I need the casing for the tilt motor of a test turntable. It stands on a steel bearing housing, whose outer face is z = 0.

The housing has a centring rim of 199.9, 3 high, round a 172 bore, six M6 threads on a 220 circle from 0° in 60° steps, and a 16 mm cable hole on the same circle at 270°. The stator is 199.9 outside and 36 long; its inner end must sit at z = 14, and it has eight 5.5 holes on 186. It reacts 60 N m at peak and gives off heat. A lid with a 199.9 spigot, 2 high, closes the casing at z = 71; its eight screws lie on 220, starting at 22.5°.

An 8 mm payload lead comes up the cable hole and must turn inward at z = 60 into a spiral of 88 radius. Its moulded M12 plug, 15 across, must pass the hole too. The arm behind is 260 across. IP54, 12 a year.

Aluminium carries the stator's heat outward, and 6061 turns well. The casing is a 240 tube, 71 long, inside the arm's 260. Both ends are bored to 200, for the housing's rim and for stator and lid. Between them, from z = 4 to 14, a web with a 172 opening gives the stator its seat and eight M5 threads.

The wall is 20 thick, because screws and cable run lengthwise in it. Six M6 screws hold the casing; their heads sink 21 deep, so 60 mm screws reach the housing. Eight M5 threads in the outer end take the lid. Neither end face has a gasket or a groove, and beside the cable hole only 1.3 mm of face is left under the lid. Dry, these joints can't be trusted for IP54, so both faces get a film of liquid sealant at assembly, round every screw hole too. The screws squeeze it out until metal meets metal, so the stator's seat stays at z = 14. Whoever takes off the lid or the casing must clean the faces and seal them afresh.

The cable hole is 16 and leaves only 2 mm on either side, the thinnest place. From there two notches, 16 wide and 28 deep, open into the bore. They span z = 43 to 71, so the lead can turn into its spiral at 60.

CAD program (CadQuery, mm):

```python
"""Drum."""

import math
import cadquery as cq

HOUSING_BORE = 172
HEAD_PCD = 220
COVER_PILOT = 200
LEAD_D = 16
DRUM_D = 240
DRUM_L = 71
DRUM_WEB = (4, 14)
DRUM_NOTCH = 28
EL_STATOR, EL_STATOR_PCD = (150, 200, 36), 186
LOOP_OUT = 88
M5_CORE, M5_THREAD, M5_DEPTH = 4.2, 12, 15   # blind holes are drilled three pitches deeper than their thread
M6_CLEAR, M6_COUNTERBORE = 6.6, 11


def polar(radius, angle):
    return radius * math.cos(math.radians(angle)), radius * math.sin(math.radians(angle))


LEAD_SPOT = polar(HEAD_PCD / 2, 270)
DRUM_PROFILE = [(COVER_PILOT / 2, 0), (DRUM_D / 2, 0), (DRUM_D / 2, DRUM_L), (EL_STATOR[1] / 2, DRUM_L),
                (EL_STATOR[1] / 2, DRUM_WEB[1]), (HOUSING_BORE / 2, DRUM_WEB[1]), (HOUSING_BORE / 2, DRUM_WEB[0]),
                (COVER_PILOT / 2, DRUM_WEB[0])]
DRUM_CBORE = 21
LOOP_EXIT = 270 - math.degrees(math.acos(2 * LOOP_OUT / HEAD_PCD))
NOTCH_ENDS = [polar(LOOP_OUT, angle) for angle in (270, LOOP_EXIT)]

# both end faces get a film of liquid sealant at assembly
part = (
    cq.Workplane("XZ")
    .polyline(DRUM_PROFILE).close()
    .revolve(360, (0, 0), (0, 1))
    .faces("<Z").edges().chamfer(0.5)
    .edges(cq.selectors.RadiusNthSelector(0)).chamfer(0.5)
    .faces(">Z").edges(cq.selectors.RadiusNthSelector(1)).chamfer(0.7)
    .faces(">Z").edges(cq.selectors.RadiusNthSelector(0)).chamfer(1)
)

# the payload lead turns into its spiral here
for x, y in NOTCH_ENDS:
    dx, dy = x - LEAD_SPOT[0], y - LEAD_SPOT[1]
    notch = (
        cq.Workplane("XY", origin=(LEAD_SPOT[0] + dx / 2, LEAD_SPOT[1] + dy / 2, DRUM_L))
        .slot2D(math.hypot(dx, dy) + LEAD_D, LEAD_D, math.degrees(math.atan2(dy, dx)))
        .extrude(-DRUM_NOTCH)
    )
    part = part.cut(notch)

result = (
    part.faces(">Z").workplane(origin=(0, 0, DRUM_L))
    .polarArray(HEAD_PCD / 2, 0, 360, 6).cboreHole(M6_CLEAR, M6_COUNTERBORE, DRUM_CBORE)
    .polarArray(HEAD_PCD / 2, 22.5, 360, 8).cboreHole(M5_CORE, 5, M5_THREAD, M5_DEPTH)
    .polarArray(EL_STATOR_PCD / 2, 22.5, 360, 8).hole(5)   # threads stand at their major diameter
    .pushPoints([LEAD_SPOT]).hole(LEAD_D)
)
```
